Two slides in the station run on 15 mm profile rails: a storage shuttle and a roof hatch. Design one beam that can carry either.

x runs along the beam from its middle.
- Steel cross tubes, 40 mm wide, support it from below at x ±600, and it is welded to both. Cabinet walls stand at x ±620.
- The rail is 1,000 mm long, centred at x 118, and takes M4 screws at any multiple of 60 mm from its middle.
- A reference switch with one M4 screw sits on the +y side: at x -280 for the shuttle, at x 522 for the hatch.
- A belt idler's steel plate is welded to the same side at x 570.

The shuttle with its load weighs 15 kg, centred 180 mm to one side. It must not twist noticeably while batteries are exchanged, with its two carriages at x 18 and 82. 120 a year.

The load hangs to one side, so the beam has to resist twist as well as bending. A closed section does that: 40 x 40 x 3 mm steel tube, sawn to 1,238 mm, which lies on both cross tubes and stays 1 mm off the walls. The welds to the cross tubes hold its ends against the twist; loose, it would tip over under the load.

Between the supports are 1,160 mm. With 147 N in the middle, bending gives 42.6 N m / 5,099 mm3 = 8.4 MPa and a sag of 0.22 mm. The 26 N m of twist turns the beam by about 0.6 mrad, or 0.11 mm at the load.

The 3 mm wall takes M4 threads directly, so no nuts are needed inside. Ten holes serve the rail's screws. From x -62 to 178 they follow at every 60 mm, around the carriages' place during a battery exchange; elsewhere most are further apart. Both switch holes are in every beam, so one piece serves both slides.

CAD program (build123d, mm):

```python
"""Slide beam."""

from build123d import *

CUT = Mode.SUBTRACT
SIDES = (1, -1)
KEEL = (8, 18, 1)
KEEL_L = 330
LEGS = [(sx * 152, sy * 176) for sx in SIDES for sy in SIDES]
FOOT_D = 36
PACK_Z = 161
PACK_LOW = 0.75
DECK_Z = 2100
DECK_T = 3
HATCH_WAY = (224, 320)
BAR, BAR_WALL, BAR_HALF = (35, 20), 2, 660
LOWER_BAR_AT = 188
BAR_OPEN = 588
BLOCK = (48, 88, 32)
BLOCK_AT = 143
BLOCK_BACK = 21.5
BLOCK_SCREWS = (-12, 12)
BAR_SHUT = {"lower": LOWER_BAR_AT, "upper": LEGS[0][1] + FOOT_D / 2 + BLOCK[1] - BLOCK_BACK + 0.5}  # half a millimetre off the feet
BEAM, BEAM_WALL, BEAM_AT, BEAM_END = (60, 40), 3, 670, 815
RAIL_AT = 680
CARRIAGE_H = 28
RAIL_SCREWS = [180 * k - 630 for k in range(8)]
SHAFT_AT = 770
PILLOW_HOLES = 53
PILLOW_ROWS = (-19, 19)  # two bearings on each beam take the overhung pulley's moment out of the shaft's span
INNER_STOPS = {"lower": (150, "Rail stop"), "upper": (210, "Bar stop")}
SWITCH_AT = (BAR_OPEN, *BAR_SHUT.values())
TUBE, TUBE_WALL, POST_AT, BASE_Z, BEARER_Y = 40, 2, 600, 60, 219
TAPPED_WALL = 3
CROSS_WALL = 1.5
BEARER_W = 20
BEAM_TOP = DECK_Z - DECK_T
BEAM_UNDER = BEAM_TOP - BEAM[1]
SPAN = 2 * POST_AT - TUBE
DECK_SCREWS = (-540, -260, 260, 540)
DECK_EDGE = 649
WALL_AT = POST_AT + TUBE / 2
WALL_SCREWS, CROSS_SCREWS = (140, 720, 1300, 1880), (-400, 0, 400)
DOOR_RIB = (15, 15, 1.5)
RIB_FRAME = (510, 700)
SLIDE_RAIL_Y = -118
SLIDE_T = 6
SLIDE_SCREWS = [-480, -300, -180, -120, -60, 0, 60, 180, 360, 420]
SHUTTLE_Z = 1060
SHUTTLE_AT = 280
NEST_PITCH = 330
SHELF_Z = 1620
RACK_SPINE = (-160, NEST_PITCH - TUBE / 2)  # from the parcel nest's far end to the post
HATCH_RISER = (300, 50)
HATCH_AT = -222
HATCH_TRAVEL = 300
LIP = (20, 30)
BUFFER_Y = 100
MAST_X = -270
BED = (230, 12)
BED_BOLTS = (640, 1090, 1540, 1990)
BED_SHIM = (24, 2)
BED_X = MAST_X + TUBE / 2 + BED_SHIM[1] + BED[1]
RAIL_SEAT = (15.05, 1)
LIFT_SPACER = (40, 35, 18)
LIFT_Z = 1660
LIFT_RANGE = (-900, 300)
LIFT_PLATE = (170, 120, 8)
TRAY_T = 5
PEDESTAL_X = -52
TRAY_TOP = DECK_Z + PACK_Z - PACK_LOW - LIFT_RANGE[1]
LIFT_X = BED_X - RAIL_SEAT[1] + CARRIAGE_H + LIFT_SPACER[2]
PANEL_Y = 200
PANEL_SCREWS, EARTH_AT = [(sx * 310, sy * 280) for sx in SIDES for sy in SIDES], (280, -280)


def rod(d, low, high, places=((0, 0),), plane=Plane.XY):
    """Cylinders square to a plane, between two heights."""
    return [Solid.make_cylinder(d / 2, high - low, Plane(plane.from_local_coords((*p, low)), plane.x_dir, plane.z_dir)) for p in places]


ALONG_X, ALONG_Y = Plane.YZ, Plane((0, 0, 0), (1, 0, 0), (0, 1, 0))


def about(size):
    return -size / 2, size / 2


PILLOW_BOLTS = [(SHAFT_AT + s * PILLOW_HOLES / 2, y) for s in SIDES for y in PILLOW_ROWS]
STOP_SCREWS = [s * x for s in SIDES for x, _ in INNER_STOPS.values()]
SLIDE_SWITCHES = {"shuttle": SHUTTLE_AT, "hatch": HATCH_AT - HATCH_TRAVEL}  # parcel nest over the lift; hatch open
BEAM_IN, BEAM_OUT = BEAM_AT - BEAM[0] / 2, BEAM_AT + BEAM[0] / 2
SQUARE, TAPPED, GUTTER_W = (TUBE, TUBE, TUBE_WALL), (TUBE, TUBE, TAPPED_WALL), 2 * BEARER_Y - BEARER_W
TUBES = {
    "keel": (*KEEL, *about(KEEL_L), [], []),
    "lower bar": (*BAR, BAR_WALL, -BAR_HALF, BAR_HALF, [], []),
    "upper bar": (*BAR, BAR_WALL, -BAR_HALF, BAR_HALF, [(s * BLOCK_AT + u, 0, 3.3) for s in SIDES for u in BLOCK_SCREWS], []),
    "roof beam": (*BEAM, BEAM_WALL, -BEAM_IN, BEAM_END, [(x, RAIL_AT - BEAM_AT, 4) for x in RAIL_SCREWS + STOP_SCREWS] + [(x, y, 5.5) for x, y in PILLOW_BOLTS]
                  + [(x, DECK_EDGE - BEAM_AT, 4) for x in DECK_SCREWS], [(x, 0, 4) for x in SWITCH_AT]),
    "outrigger": (*BEAM, BEAM_WALL, -BEAM_END, -BEAM_OUT, [(-x, y, 5.5) for x, y in PILLOW_BOLTS], []),
    "deck joist": (*TAPPED, -BEAM_IN, BEAM_IN, [], []),
    "cross tube": (TUBE, TUBE, CROSS_WALL, *about(SPAN), [(x, 0, 3.3) for x in CROSS_SCREWS], []),
    "door stile": (*DOOR_RIB, *about(RIB_FRAME[1] + DOOR_RIB[0]), [], []),
    "door rail": (*DOOR_RIB, *about(RIB_FRAME[0] - DOOR_RIB[0]), [], []),
    "rack post": (TUBE, TUBE, 3, SHUTTLE_Z + CARRIAGE_H + SLIDE_T, SHELF_Z, [], []),
    "rack spine": (TUBE, TUBE, 3, *RACK_SPINE, [], []),
    "panel tube": (*TAPPED, *about(SPAN), [(PANEL_Y + x, 0, 4) for x, _ in (*PANEL_SCREWS[::2], EARTH_AT)], []),
    "deck bearer": (BEARER_W, TUBE, 3, *about(SPAN), [(0, 0, 4)], []),
    "trimmer": (*SQUARE, *about(GUTTER_W), [], []),
    "gutter dam": (*LIP, TUBE_WALL, *about(GUTTER_W), [], []),
    "long lip": (*LIP, TUBE_WALL, *about(HATCH_WAY[1] + 2 * LIP[0]), [], []),
    "short lip": (*LIP, TUBE_WALL, *about(HATCH_WAY[0]), [], []),
    "hatch riser": (TUBE, HATCH_RISER[1], 3, *about(HATCH_RISER[0]), [], [(BUFFER_Y, 0, 4)]),
    "post": (*SQUARE, BASE_Z, BEAM_UNDER, [(z, 0, 3.3) for z in WALL_SCREWS], [(z, 0, 3.3) for z in WALL_SCREWS]),
    "mast": (*TAPPED, BASE_Z + TUBE, BEAM_UNDER, [(z, 0, 5) for z in BED_BOLTS], []),
    "slide beam": (*TAPPED, 1 - WALL_AT, WALL_AT - 1, [(x - SLIDE_RAIL_Y, 0, 4) for x in SLIDE_SCREWS], [(-y, 0, 4) for y in SLIDE_SWITCHES.values()]),
    "lift arm": (TUBE, TUBE, 3, LIFT_X + LIFT_PLATE[2], PEDESTAL_X + TUBE / 2 + 8, [], []),
    "pedestal": (TUBE, TUBE, 3, LIFT_Z + TUBE / 2, TRAY_TOP - TRAY_T, [], []),
}
kind = "slide beam"

width, height, wall, start, end, top, side = TUBES[kind]
with BuildPart() as tube:
    with BuildSketch(ALONG_X.offset(start)):
        Rectangle(width, height)
        Rectangle(width - 2 * wall, height - 2 * wall, mode=CUT)
    extrude(amount=end - start)
    for x, across, d in top:
        add(rod(d, 0, height, [(x, across)]), mode=CUT)
    for x, across, d in side:
        add(rod(d, 0, width, [(x, across)], ALONG_Y), mode=CUT)

result = tube.part
```
